This is the knob by which a drone's propeller is screwed on and off. 24,000 a year, half of them for each direction of rotation.

Datum: the metal adapter's face, z up on the axis. The adapter is 32.6 mm across. A spring ball at radius 14.3 stands 0.3 mm out of it and should keep the knob from working loose.

The thread is a stainless M6 nut, 8 mm across and 11 long, standing on the adapter. It is knurled, has a groove round it, and comes in right and left hand with the same outside.

The propeller's root rests at z 13.5. It has a 5 mm centre bore, and two M2 screws come down through it at x ±6.8 into threaded inserts, 3 mm across and 4 long.

Wet hands and a wrench turn the knob with up to 1.5 N m. In flight it carries 17.5 N upward and 0.3 N m. Expect sea water and sand.

Moulding in glass-filled nylon lets the knob grip its steel nut without a further fastener. The nut stands on a pin in the mould, so one tool serves both hands.

The 1.5 N m passes through the knurl: 375 N at its surface, over 226 mm² beside the groove, is 1.7 MPa. The groove, filled with plastic, holds the nut against the 17.5 N pull. The nut itself stands on the adapter, so tightening doesn't crush nylon.

Outside, eight ribs on a tapered barrel give hand and wrench a hold. The rim is 32.6 mm across, and 36 notches under it, 0.7 deep, catch the ball every 10°.

A solid knob would sink and warp. It is cored from below to leave a 2.2 mm top, with columns round the insert holes and a 1.6 mm web across. The holes are 3 mm across for the first 6 mm, 2 more than the inserts. If they ended there, the columns below them would be solid for 7.5 mm and 5.8 thick, against 2.2 in the top, and would sink or hold voids. So the holes go on to 11.3 deep, narrowing from 2.7 to 2.6 mm for draft, which leaves a 2.2 mm floor and walls about 1.6 thick. A 4.9 mm spigot centres the propeller.

CAD program (FreeCAD, mm):

```python
"""Hub."""

import math
import FreeCAD as App
import Part
from FreeCAD import Vector

DRAFT = 0.75
HUB_R, HUB_Z, HUB_RIM, HUB_TOP, FLUTES, NOTCHES = 16.3, 33.5, 1.6, 47, 8, 36
STUD_D = 6
NUT_D, NUT_L, NUT_GROOVE = 8, 11, (7.3, 4.5, 6.5)
ROOT_SCREW = 6.8
ROOT_BORE = 5
ORIGIN, UP = Vector(0, 0, 0), Vector(0, 0, 1)


def peg(x, y, z0, z1, d, draft=DRAFT):
    """An upright boss or cored hole, d across at z0, that narrows toward z1."""
    base, way, h = Vector(x, y, z0), Vector(0, 0, z1 - z0), abs(z1 - z0)
    if not draft:
        return Part.makeCylinder(d / 2, h, base, way)
    return Part.makeCone(d / 2, d / 2 - h * math.tan(math.radians(draft)), h, base, way)


def outline(x0, x1, y0, y1, z, r=0):
    """A rectangle at height z, with its corners rounded to r."""
    if not r:
        corners = [(x0, y0), (x1, y0), (x1, y1), (x0, y1), (x0, y0)]
        return Part.makePolygon([Vector(x, y, z) for x, y in corners])
    centres = [(x1 - r, y1 - r), (x0 + r, y1 - r), (x0 + r, y0 + r), (x1 - r, y0 + r)]
    arcs = [Part.makeCircle(r, Vector(x, y, z), UP, 90 * i, 90 * i + 90) for i, (x, y) in enumerate(centres)]
    edges = []
    for i, arc in enumerate(arcs):
        following = arcs[(i + 1) % 4]
        start = arc.valueAt(arc.LastParameter)
        end = following.valueAt(following.FirstParameter)
        edges.append(arc)
        # A slot has no straight between the arcs at its ends
        if start.distanceToPoint(end) > 1e-6:
            edges.append(Part.makeLine(start, end))
    return Part.Wire(edges)


def slab(x0, x1, y0, y1, z0, z1, r=0, draft=DRAFT):
    """A rib, pad or pocket, full size at z0, that narrows toward z1."""
    t = abs(z1 - z0) * math.tan(math.radians(draft))
    bottom = outline(x0, x1, y0, y1, z0, r)
    top = outline(x0 + t, x1 - t, y0 + t, y1 - t, z1, r - t if r else 0)
    return Part.makeLoft([bottom, top], True, True)


def sleeve(outer, bore, z0, z1):
    return peg(0, 0, z0, z1, outer, 0).cut(peg(0, 0, z0, z1, bore, 0))


def make_hub_nut():
    """Knurled and grooved for the hub's grip, and tapped M6 as its adapter; its face at z = 0 takes the tightening"""
    return sleeve(NUT_D, STUD_D, 0, NUT_L).cut(sleeve(NUT_D + 1, *NUT_GROOVE))


def make_hub():
    """The fluted knob, moulded over its nut; z = 0 lies on the adapter, whose ball clicks into the notches in the rim."""
    height = HUB_TOP - HUB_Z

    # The cores narrow upward, so the walls and columns between them widen
    depth = height - 2.2
    cores = peg(0, 0, 0, depth, 2 * (HUB_R - 3.8), 1).cut([
        peg(0, 0, 0, depth, NUT_D + 4.4, -1),
        slab(-ROOT_SCREW - 2.9, ROOT_SCREW + 2.9, -2.9, 2.9, 0, depth, 2.9, -1),
        slab(-HUB_R, HUB_R, -0.8, 0.8, 0, depth, 0, -1),
    ])

    part = peg(0, 0, 0, height, 2 * HUB_R - 1.8, 1)
    flute = slab(HUB_R - 2.6, HUB_R - 0.1, -1.7, 1.7, 0, height, 0.7, 1)
    part = part.multiFuse([flute.rotated(ORIGIN, UP, (i + 0.5) * 360 / FLUTES) for i in range(FLUTES)]).removeSplitter()
    part = part.makeChamfer(0.3, [e for e in part.Edges if e.BoundBox.ZMin > height - 0.01])
    part = part.multiFuse([
        Part.makeCylinder(HUB_R, HUB_RIM),
        peg(0, 0, height, height + 2.5, ROOT_BORE - 0.1, 0),
    ]).removeSplitter()
    part = part.cut([cores, make_hub_nut(), peg(0, 0, 0, NUT_L, STUD_D, 0)])

    notch = Part.makeBox(4, 1.4, 0.7, Vector(HUB_R - 0.9 - 2, -0.7, 0))
    part = part.cut([notch.rotated(ORIGIN, UP, i * 360 / NOTCHES) for i in range(NOTCHES)])
    part = part.cut([peg(way * ROOT_SCREW, 0, height, height - 6, 3, 0) for way in (1, -1)])
    # Below the inserts the holes go on, narrower and with draft, so that the columns don't sink
    part = part.cut([peg(way * ROOT_SCREW, 0, height, 2.2, 2.9) for way in (1, -1)])
    return part.removeSplitter().Solids[0]


result = make_hub()
Part.show(result)
```
